Job: carry the outer end of a pool robot's front roller and pass the drive from a belt pulley into it. All positions are along the roller's axis from the robot's mid-plane, mm.

- Roller tube: hexagon socket 20.4 across flats, from 160 in to 146, 0.6° draft; then a hole for a 4.2 screw.
- Bush: bore 25.05 at 181.5, narrowing to 24.74 at 165.3. Its skirt can swing out to radius 24.3; its lever reaches 167.5.
- Pulley: round stem, 19.4 thick at 183 and 19 at 163.6, then a hexagon 14.45 across flats to 148.5. The screw comes through it from outside.
- Belt: inner edge at 186.5, outer teeth at radius 30.6 on the pulley. It needs a guide on this side.

Torque reaches 2.8 N m if the roller takes it all; the belt pulls about 100 N and the ground pushes about 65 N. Submerged, ungreased. Quantity 40,000 a year.

Three things meet on one axis here, so I nest them: the pulley's stem inside the journal, and the journal inside the bush. That keeps the belt close to its bearing.

Acetal runs well in a wet plastic bush and moulds accurately. The journal grows from 24.4 to 24.8 mm, matching the bush's taper, with about 0.25 mm of play all along.

Inward, a hexagon 20.25 mm across flats drives the tube. Inside it, a second socket of 14.6 mm takes the pulley's hexagon. Torque therefore goes through flats, and the single screw only holds the stack together through a 2.5 mm floor.

The outer face at 186 carries a 62 mm flange, just larger than the belt over its outer teeth, so it guides the belt's inner edge. From the flange a 59 mm skirt runs back to 168.3. Its inside radius of about 27 mm clears the swinging bush, and it stops 0.8 mm short of the lever.

CAD program (CadQuery, mm):

```python
"""Front hub."""

import cadquery as cq

LEAN = 0.6
THIN = 2.5
CLEAR = {2.9: 3.2, 3: 3.4, 3.5: 3.9, 4: 4.5, 4.2: 4.6}
TUBE_OUT = 160
HUB_D, HUB_IN, HUB_OUT, HUB_FLANGE_D = 59, 168.3, 186, 62
JOURNAL_D, HUB_HEX, PULLEY_HEX, HEX_IN = 24.8, 20, 14.2, 146
BUSH_X = 180


def turned(*corners):
    """A profile (radius, z) revolved about Z."""
    return cq.Workplane("XZ").polyline(corners).close().revolve(360, (0, 0, 0), (0, 1, 0))


def hexagon(z, flats, length):
    """A hexagon that goes down from z and narrows by the draft."""
    plane = cq.Plane(origin=(0, 0, z), xDir=(1, 0, 0), normal=(0, 0, -1))
    return cq.Workplane(plane).polygon(6, 2 * flats / 3**0.5).extrude(length, taper=LEAN)


def nose(z, d):
    """What a lead-in of 45 degrees takes off an end that points to -Z, and is d across at z."""
    return turned((d / 2, z), (d / 2 + 4, z + 4), (d / 2 + 4, z))


def hub_hollow():
    """The bore and the hexagon socket that take the belt pulley, and the screw hole."""
    bore = JOURNAL_D / 2 - 2.6
    floor = TUBE_OUT + 3.2
    mouth = (PULLEY_HEX + 0.4) / 2
    return (
        turned(
            (0, HUB_OUT), (bore + 1.5, HUB_OUT), (bore, HUB_OUT - 3), (bore - 0.25, floor),
            (mouth + 1.4, floor), (mouth - 0.3, floor - 1.7), (0, floor - 1.7),
        )
        .union(hexagon(floor, PULLEY_HEX + 0.4, floor - HEX_IN - THIN))
        .union(cq.Workplane("XY", origin=(0, 0, HEX_IN)).circle(CLEAR[4.2] / 2).extrude(THIN))
    )


# The journal that runs in the chassis's bush, with the web, skirt and flange around it
hub = turned(
    (0, TUBE_OUT + 0.6),
    (JOURNAL_D / 2 - 0.7, TUBE_OUT + 0.6),
    (JOURNAL_D / 2 - 0.2, TUBE_OUT + 1.6),
    (JOURNAL_D / 2, BUSH_X + 1.8),
    (JOURNAL_D / 2 + 3, BUSH_X + 1.8),
    (JOURNAL_D / 2 + 3.2, HUB_OUT - THIN),
    (HUB_D / 2 - 2.7, HUB_OUT - THIN),
    (HUB_D / 2 - 2.4, HUB_IN),
    (HUB_D / 2 - 0.3, HUB_IN),
    (HUB_D / 2, HUB_OUT - 1.8),
    (HUB_FLANGE_D / 2, HUB_OUT - 1.8),
    (HUB_FLANGE_D / 2, HUB_OUT),
    (0, HUB_OUT),
)

# The hexagon that enters the roller tube
hub = hub.union(hexagon(TUBE_OUT + 0.6, HUB_HEX + 0.25, TUBE_OUT + 0.6 - HEX_IN))

result = hub.cut(nose(HEX_IN, HUB_HEX - 3)).cut(hub_hollow())
```
